- Wheel of the last stage but one in a servo. It turns a pinion on the same axis, which drives the output 3.2 times slower.
- Heights are from the wheel's underside.
- Driven by nine teeth, module 0.3, pressure angle 20 degrees, shift +0.5, at 5.4 centres, standing from -0.2 to 1.25. The wheel is lowered onto them from above.
- Carried pinion: ten stub teeth, module 0.3, shift +0.5, 3.31 across and 1.1 long, under a shoulder.
- Neighbouring wheels lie 0.2 below and at 1.3 above; guide rails pass 4.45 from the axis.
- 0.12 N m at stall, 640 rpm, reversing, greased. Backlash should be as small as cutting allows.
- Hobs from module 0.3 are at hand. 20,000 a year.

Backlash here reaches the output divided by only 3.2, so the teeth are cut, not moulded. The wheel is turned from 16MnCr5 bar and broached, then hobbed on a toothed arbor that fits the broached hole. The rim therefore runs true to the pinion. Case-hardening and grinding to thickness follow. The teeth are thinned by just 0.016.

It has 27 teeth, 8.4 over the tips, which leaves 0.25 to the rails. The face is 1.1, the length of the stub teeth, with 0.2 to the wheel above. The tooth load at stall is 0.12 / 0.00405 = 30 N.

The hole repeats the pinion's ten teeth out to 3.3, against 3.31 on the stub, so the press takes out play and the flanks carry the torque. A 0.1 lead-in on the lower edge of the rim helps the teeth find the pinion as the gear is dropped in.

The part in build123d (millimetres):

```python
"""Third gear. The third stage's wheel."""

import math
from collections import namedtuple
from build123d import *

EDGE_BREAK = 0.1
Stage = namedtuple("Stage", "module pinion wheel face shift dedendum backlash")
STAGES = [Stage(0.2, 9, 35, 0.6, 0.45, 1.4, 0.055), Stage(0.2, 10, 44, 0.7, 0.45, 1.4, 0.055),
          Stage(0.3, 9, 27, 1.1, 0.5, 1.25, 0.016), Stage(0.3, 10, 32, 2.3, 0.5, 1.25, 0.012)]
PRESSURE_ANGLE, PINION_ADDENDUM, ROOT_FILLET = 20, 1.4, 0.4  # degrees, and modules
PINION_PRESS = 0.01  # on the pinion's stub teeth, which drive the wheel by their flanks


def polar(radius, angle):
    return radius * math.cos(math.radians(angle)), radius * math.sin(math.radians(angle))


def gear_outline(module, teeth, shift, tip_d, dedendum, thinning):
    """Involute spur gear with filleted roots, one tooth on +x."""
    pressure, step = math.radians(PRESSURE_ANGLE), 360 / teeth
    pitch, tip = module * teeth / 2, tip_d / 2
    base, root = pitch * math.cos(pressure), pitch - module * (dedendum - shift)
    foot = root + module * ROOT_FILLET
    start = max(base + 0.005, foot)
    thickness = module * (math.pi / 2 + 2 * shift * math.tan(pressure)) - thinning

    def involute(r):
        angle = math.acos(base / r)
        return math.tan(angle) - angle

    def half(r):
        return math.degrees(thickness / (2 * pitch) + involute(pitch) - involute(r))

    with BuildLine(mode=Mode.PRIVATE) as tooth:
        for side in (-1, 1):
            flank = Spline(*[polar(r, side * half(r)) for r in (start + (tip - start) * (k / 6) ** 2 for k in range(7))])
            if start > foot:
                flank = Line(polar(foot, side * half(start)), flank @ 0)
            inward = (flank % 0).rotate(Axis.Z, side * 90)
            centre = flank @ 0 + inward * (foot ** 2 - root ** 2) / (2 * (root - inward.dot(flank @ 0)))
            root_start = abs(math.degrees(math.atan2(centre.Y, centre.X)))
            TangentArc(flank @ 0, polar(root, side * root_start), tangent=-(flank % 0))
        ThreePointArc(polar(tip, -half(tip)), (tip, 0), polar(tip, half(tip)))
        ThreePointArc(*[polar(root, angle) for angle in (root_start, step / 2, step - root_start)])
    with BuildSketch() as outline:
        make_face([edge.rotate(Axis.Z, k * step) for edge in tooth.edges() for k in range(teeth)])
    return outline.sketch


def pinion_tip_d(stage):
    return stage.module * (stage.pinion + 2 * PINION_ADDENDUM)


def wheel_tip_d(stage):
    return stage.module * (stage.wheel + 2 * (1 - stage.shift))


def stub_d(stage):
    """The end of a hobbed pinion is turned down to stub teeth, which are pressed into its wheel."""
    return stage.module * (stage.pinion + 1) + PINION_PRESS


def pilot_d(stage):
    """The hole in that wheel before it is broached."""
    return stage.module * (stage.pinion - 1)


def pinion_outline(stage):
    return gear_outline(stage.module, stage.pinion, stage.shift, pinion_tip_d(stage), stage.dedendum, 0)


def wheel_outline(stage):
    return gear_outline(stage.module, stage.wheel, -stage.shift, wheel_tip_d(stage), stage.dedendum, stage.backlash)


def toothed_hole(stage):
    """Takes the stub teeth of that stage's pinion."""
    pinion = pinion_outline(stage)
    with BuildSketch() as hole:
        add(pinion)
        Circle((stub_d(stage) - PINION_PRESS) / 2, mode=Mode.INTERSECT)
        Circle(pilot_d(stage) / 2, mode=Mode.ADD)
    return hole.sketch


wheel, hole = wheel_outline(STAGES[2]), toothed_hole(STAGES[3])
with BuildPart() as gear:
    extrude(wheel, amount=STAGES[2].face)
    with BuildSketch(Plane.XZ):  # lead-in on the teeth
        with Locations((wheel_tip_d(STAGES[2]) / 2, 0)):
            RegularPolygon(EDGE_BREAK, 4)
    revolve(axis=Axis.Z, mode=Mode.SUBTRACT)
    extrude(hole, amount=STAGES[2].face, mode=Mode.SUBTRACT)

result = gear.part
```
